- Holds a small video camera between two walls of a racing drone, at one of three tilts, changed by hand with the roof off.
- Datum: the lens axis, in mm. Inner wall faces at ±13.25; walls 1.5 thick, with slots 11.44 x 1.55 centred at the axis's height.
- Tilts of 25, 35 and 45° put the axis 17.4, 18.1 and 22 above the floor. The roof is at 30.
- Two upright posts, 5 across, stand 12.3 to each side, 16.1, 11.8 and 10.1 ahead of the axis at these tilts.
- Lens holder: up to 16 across, M2 screws 20 apart side to side, and a lock screw below that reaches 10 from the axis.
- The camera is up to 26 x 26 at 25 and 35°, and 22 x 22 at 45°, where a 26 x 26 one would meet the roof. It weighs 15 g, lies up to 12 deep behind, and sees 6 g. Leads pass under the lower edge.
- Crashes and damp. 3,000 a year.

At 45° the roof is only 8 mm above the lens axis. A plate 1.5 mm thick may then reach (8 − 0.53) / cos 45° = 10.6 mm up, so I stop at 10.3. Below, it runs to 14 mm, and the lower corners are cut off by 6.5 mm to pass between the posts.

It is routed from PA6-GF30 sheet, which yields enough to be pushed in by hand. The side tabs are 11.5 mm long, 0.06 more than their slots, with chamfered ends and a 0.5 mm bevel to start them. Routing can err by as much as that grip, so tabs and slots are finished with one cutter, whose offset is set by a trial fit on each sheet. Reliefs at their roots let the shoulders, 26.5 mm apart, seat on both walls. The camera's load is small: 0.015 × 9.81 × 6 = 0.9 N, about 6 N mm at mid-depth. How much grip is left after creep is to be tested.

A 17 mm opening passes the lens holder. A cross slot takes its two screws, a notch below clears the lock screw, and a shallow one in the lower edge guides the leads. There are also two 2 mm holes.

CAD program (FreeCAD, mm):

```python
"""Camera plate, drawn flat: X runs up the plate from the lens axis, and the lens looks to -Z."""

import FreeCAD as App
import Part
from FreeCAD import Vector

SHEET_T = 1.5  # camera plate and walls
RELIEF_D = 1.2  # at the roots of tabs
LEAD_IN = 0.3  # chamfer at the ends of tabs
TAB_BEVEL = 0.5  # lead-in across a tab's thickness
M2_CLEAR = 2.2
WALL_Y = 14
CAMERA_W = 2 * WALL_Y - SHEET_T  # its shoulders seat on both walls
CAMERA_ABOVE, CAMERA_BELOW = 10.3, 14
CAMERA_CLIP = 6.5  # the lower corners pass the front posts at the steepest tilt
CAMERA_TAB_L = 11.5
LENS_D = 17
HOLDER_SLOT_L = 22.2  # M2 screws of the lens holder, at 20 mm
LOCK_NOTCH_W, LOCK_NOTCH_END, LOCK_NOTCH_R = 3, 10.5, 1.2  # for the lens's lock screw
CAMERA_HOLE, CAMERA_HOLE_D = (-11.3, 5), 2
LEAD_NOTCH_W, LEAD_NOTCH_DEPTH, LEAD_NOTCH_R = 5, 1, 0.75


def pair(*points):
    """Each point and its mirror image on the right side."""
    return [(x, side * y) for x, y in points for side in (1, -1)]


def tab(length, height, side):
    """The edges of a tab with a lead-in at both ends of its tip, and of the two reliefs at its root."""
    def at(x, y):
        return Vector(side * x, side * (CAMERA_W / 2 + y), 0)

    end = length / 2
    r = RELIEF_D / 2
    first = Part.Arc(at(end + 2 * r, 0), at(end + r, -r), at(end, 0)).toShape()
    sides = Part.makePolygon([
        at(end, 0),
        at(end, height - LEAD_IN),
        at(end - LEAD_IN, height),
        at(-end + LEAD_IN, height),
        at(-end, height - LEAD_IN),
        at(-end, 0),
    ])
    last = Part.Arc(at(-end, 0), at(-end - r, -r), at(-end - 2 * r, 0)).toShape()
    return [first] + sides.Edges + [last]


def rounded_box(x, length, width, radius):
    """A sheet-thick box from x on, centred across the plate, with rounded upright edges."""
    box = Part.makeBox(length, width, SHEET_T, Vector(x, -width / 2, 0))
    upright = [e for e in box.Edges if e.BoundBox.ZLength > SHEET_T / 2]
    return box.makeFillet(radius, upright)


half_w = CAMERA_W / 2
root = CAMERA_TAB_L / 2 + RELIEF_D
lower = Part.makePolygon([
    Vector(-root, half_w, 0),
    Vector(-CAMERA_BELOW + CAMERA_CLIP, half_w, 0),
    Vector(-CAMERA_BELOW, half_w - CAMERA_CLIP, 0),
    Vector(-CAMERA_BELOW, -half_w + CAMERA_CLIP, 0),
    Vector(-CAMERA_BELOW + CAMERA_CLIP, -half_w, 0),
    Vector(-root, -half_w, 0),
])
upper = Part.makePolygon([
    Vector(root, -half_w, 0),
    Vector(CAMERA_ABOVE, -half_w, 0),
    Vector(CAMERA_ABOVE, half_w, 0),
    Vector(root, half_w, 0),
])
outline = Part.Wire(
    tab(CAMERA_TAB_L, SHEET_T, 1) + lower.Edges + tab(CAMERA_TAB_L, SHEET_T, -1) + upper.Edges
)
plate = Part.Face(outline).extrude(Vector(0, 0, SHEET_T))

tip_y = half_w + SHEET_T
edges = [
    e for e in plate.Edges
    if abs(e.CenterOfMass.z - SHEET_T) < 1e-4 and abs(abs(e.CenterOfMass.y) - tip_y) < 1e-4
]
plate = plate.makeChamfer(TAB_BEVEL, edges)

cuts = [rounded_box(-CAMERA_BELOW - LEAD_NOTCH_DEPTH, 2 * LEAD_NOTCH_DEPTH, LEAD_NOTCH_W, LEAD_NOTCH_R)]

# Lens opening, with the cylinder's seam turned into the lock notch
lens = Part.makeCylinder(LENS_D / 2, SHEET_T)
cuts.append(lens.rotated(Vector(0, 0, 0), Vector(0, 0, 1), 180))
slot_y = (HOLDER_SLOT_L - M2_CLEAR) / 2
cuts.append(Part.makeBox(M2_CLEAR, 2 * slot_y, SHEET_T, Vector(-M2_CLEAR / 2, -slot_y, 0)))
for x, y in pair((0, slot_y)):
    cuts.append(Part.makeCylinder(M2_CLEAR / 2, SHEET_T, Vector(x, y, 0)))
cuts.append(rounded_box(-LOCK_NOTCH_END, LOCK_NOTCH_END, LOCK_NOTCH_W, LOCK_NOTCH_R))

for x, y in pair(CAMERA_HOLE):
    cuts.append(Part.makeCylinder(CAMERA_HOLE_D / 2, SHEET_T, Vector(x, y, 0)))

result = plate.cut(cuts).removeSplitter()
Part.show(result)
```
